- The operator slides a charged battery cell against this part, which sets the position of the cell's end under a film.
- Heights count from the seat on which the cell lies.
- Seat: has a pocket for this part, 36.1 x 14.1 mm and 3 mm deep, with 2 mm corner radii. One long side of the part is the stop face. Two M4 screws come up through the pocket's floor, 20 mm apart on its long centre line, and reach 7.5 mm above the floor.
- Cell: aluminium case, 11.5 mm thick or more, up to 4.2 V. It must touch no conducting path to the frame, and no copper or zinc.
- Roller: passes overhead, as low as 10.5 mm above the seat.
- Load: a hand's push of 30 N on the stop face.
- 60 a year, for dry indoor use.

The part touches a live cell, so it is milled from phenolic laminate, which insulates and can hold a thread.

It stands 10 mm above the seat. That leaves 0.5 mm under the roller at its lowest and stays below the top of an 11.5 mm cell. With 3 mm in the pocket, the block is 13 mm high. Its plan is 36 x 14 mm with 2 mm corners, 0.1 mm smaller than the pocket each way, so the pocket's walls take the push. The stop face is flat for 32 mm between its corners, and sees only 30 / (32 × 10) = 0.09 MPa.

Two M4 threads enter from below, 20 mm apart. They are 9 mm deep for screws that reach 7.5 mm. The drilled holes end 11.1 mm up, so 1.9 mm of laminate covers them and no metal shows on top. On the centre line, each thread has 5 mm of laminate between it and the cell.

The model, in build123d:

```python
"""Locator. Its underside, on the pocket's floor, is at z = 0, so the seat is at z = 3."""

from build123d import *

PITCH = {2: 0.4, 3: 0.5, 4: 0.7, 5: 0.8, 6: 1, 8: 1.25, 10: 1.5}
TAP_DRILL = {3: 2.5, 4: 3.3, 5: 4.2, 6: 5, 8: 6.8, 10: 8.5}
RUN_OUT = 3  # pitches of drilled hole under a blind thread
POCKET_R = 2  # corners of pockets
LOCATOR_L = 36
LOCATOR_W = 14
LOCATOR_H = 10
LOCATOR_LET_IN = 3
LOCATOR_TAPS = [(-10, 0), (10, 0)]
LOCATOR_TAP = 9
UNDER = (Align.CENTER, Align.CENTER, Align.MAX)


def facing(normal, points):
    """Places on a face that looks along the normal."""
    return Locations(*[Plane(origin=Vector(p), z_dir=normal).location for p in points])


def blind(d, depth):
    Cylinder(d / 2, depth, align=UNDER, mode=Mode.SUBTRACT)


def tapped(m, depth):
    blind(m, depth)
    blind(TAP_DRILL[m], depth + RUN_OUT * PITCH[m])


def slab(length, width, thickness, corner):
    with BuildPart() as plate:
        with BuildSketch():
            RectangleRounded(length, width, corner)
        extrude(amount=thickness)
    return plate.part


with BuildPart() as locator:
    add(slab(LOCATOR_L, LOCATOR_W, LOCATOR_LET_IN + LOCATOR_H, POCKET_R))
    with facing((0, 0, -1), LOCATOR_TAPS):
        tapped(4, LOCATOR_TAP)

result = locator.part
```
